This shelf carries three circuit boards in a wall-hung inverter and screens them from the power board behind it, which switches 800 V.

Datum, in mm: the tops of eight earthed M4 pillars, z=0 (x right, y up, z forward), at (−147,46) (147,46) (−146,−66) (146,−66) (30,−66) (2,56) (57,−157) (140,−140).

The boards' undersides sit at z=12, on M4 screws at (−43,−68) (−153,−49) (−152,28) (−83,50) (−54,−39) (−38,−40) (42,−40) (−38,52) (42,38) (79,50) (113,50) (58,−80) (150,−80) (58,−144) (150,−144).

A 50×50×20 fan on M3 screws 40 apart blows upward; centre it at x=−8, z=28, between y=−81 and y=−50.

Stay within x=±162 and under y=64. Capacitors and a switch fill the space left of x=49 below y=−82. The boards weigh up to 1.5 kg; air reaches 75 °C. Keep it light. Yearly need: 60,000.

A screen has to conduct and cover, so this is one aluminium sheet under all three boards, earthed through its pillars. It is L-shaped, 318 × 225 mm overall: an arm 108 wide runs down beside the capacitors. At 1.5 thick it weighs about 53,500 mm² × 1.5 × 2.7 g/cm³ = 0.22 kg; steel would weigh 0.63.

Fifteen 7.1 holes take pressed-in threaded standoffs, so the boards are screwed on from the front alone. The eight pillar holes are 5 mm, which gives M4 screws 0.5 all round to find their pillars.

The fan stands on a tab bent up from the lower edge, which saves a bracket. Reliefs 2.5 wide beside the tab run past the bend, so its ends don't tear. The air opening is 46 wide but only 40 high: a 46 mm circle would leave 2 mm of metal at the tab's top, and this leaves 5.

5052-H32 takes the 1.5 inside radius without cracking. A compound die pierces and blanks the sheet before the tab is bent.

CAD program (build123d, mm):

```python
"""Deck. The shield over the power stage; it carries the three upper boards and, on a tab, the inner fan."""

from build123d import *

M4_WIDE = 5
SHEET = 1.5
SHEET_BEND = 1.5
STANDOFF_SHANK = 7.1
STIR = 50
STIR_HOLES = 40
STIR_X = -8
STIR_Z = -18
STIR_MOUTH = (46, 40)
STIR_SCREW_HOLE = 3.4
STIR_TAB = 54
BOARD_THICK = 2
LOGIC_THICK = 1.6
POWER_Z, PILLAR, STANDOFF = -73, 25, 12
DECK_Z = POWER_Z + BOARD_THICK + PILLAR
UPPER_Z = DECK_Z + STANDOFF
DECK, DECK_ARM, DECK_CORNER, TAB_RELIEF = (-160, -78, 158, 61), (50, -164, 158, -78), 5, (2.5, 5)
PILLARS = [(-147, 46), (147, 46), (-146, -66), (146, -66), (30, -66), (2, 56), (57, -157), (140, -140)]
LINK_X = -20
LINK_Y = -135
LINK_PITCH = (73, 55)
HOLDER_LEGS = [(LINK_X, LINK_Y + t * LINK_PITCH[1] / 2) for t in (1, -1)]
POWER_SCREWS = [*HOLDER_LEGS, (-96, 70), (-36, 70), (74, 70), (92, 70), (149, -113)]
BOARDS = {  # underside, thickness, outline, screw holes
    "Power board": (POWER_Z, BOARD_THICK, [(-156, -84, 156, 91), (-88, -185, 156, -84)], POWER_SCREWS + PILLARS),
    "DC board": (UPPER_Z, BOARD_THICK, [(-159, -78, -48, 58), (-48, -78, -37, -60)], [(-43, -68), (-153, -49), (-152, 28), (-83, 50), (-54, -39)]),
    "Control board": (UPPER_Z, LOGIC_THICK, [(-44, -46, 48, 58)], [(-38, -40), (42, -40), (-38, 52), (42, 38)]),
    "AC board": (UPPER_Z, BOARD_THICK, [(52, -162, 156, 58), (156, -138, 168, -86)], [(79, 50), (113, 50), (58, -80), (150, -80), (58, -144), (150, -144)]),
}


def square(pitch):
    return [(s * pitch / 2, t * pitch / 2) for s in (-1, 1) for t in (-1, 1)]


def bent(points, thick, radius):
    """The section of a bent sheet along its middle line."""
    with BuildSketch() as section:
        with BuildLine():
            FilletPolyline(*points, radius=radius + thick / 2)
        trace(line_width=thick)
    return section.sketch


def outline(boxes, corner):
    """Rectangles x0, y0, x1, y1 run together, with rounded corners."""
    with BuildSketch() as shape:
        for x0, y0, x1, y1 in boxes:
            with Locations((x0, y0)):
                Rectangle(x1 - x0, y1 - y0, align=Align.MIN)
        fillet(shape.vertices(), corner)
    return shape.sketch


UPPER_BOARDS = ("DC board", "Control board", "AC board")
STANDOFFS = [at for name in UPPER_BOARDS for at in BOARDS[name][3]]
TAB_PATH = [(DECK[1] + TAB_RELIEF[1] + 1, SHEET / 2), (DECK[1] + SHEET / 2, SHEET / 2), (DECK[1] + SHEET / 2, STIR_Z - DECK_Z + STIR / 2)]

with BuildPart() as deck:
    with BuildSketch():
        add(outline([DECK, DECK_ARM], DECK_CORNER))
        with Locations((STIR_X, DECK[1])):
            RectangleRounded(STIR_TAB + 2 * TAB_RELIEF[0], 2 * TAB_RELIEF[1], 0.8, mode=Mode.SUBTRACT)
        for places, size in ((PILLARS, M4_WIDE), (STANDOFFS, STANDOFF_SHANK)):
            with Locations(*places):
                Circle(size / 2, mode=Mode.SUBTRACT)
    extrude(amount=SHEET)
    extrude(Plane.YZ.offset(STIR_X) * bent(TAB_PATH, SHEET, SHEET_BEND), amount=STIR_TAB / 2, both=True)
    fillet(deck.edges().filter_by(Axis.Y).group_by(Axis.Z)[-1], DECK_CORNER)
    with BuildSketch(Plane.XZ.offset(-DECK[1])), Locations((STIR_X, STIR_Z - DECK_Z)):
        SlotOverall(*STIR_MOUTH)
        with Locations(*square(STIR_HOLES)):
            Circle(STIR_SCREW_HOLE / 2)
    extrude(amount=-SHEET, mode=Mode.SUBTRACT)

result = deck.part
```
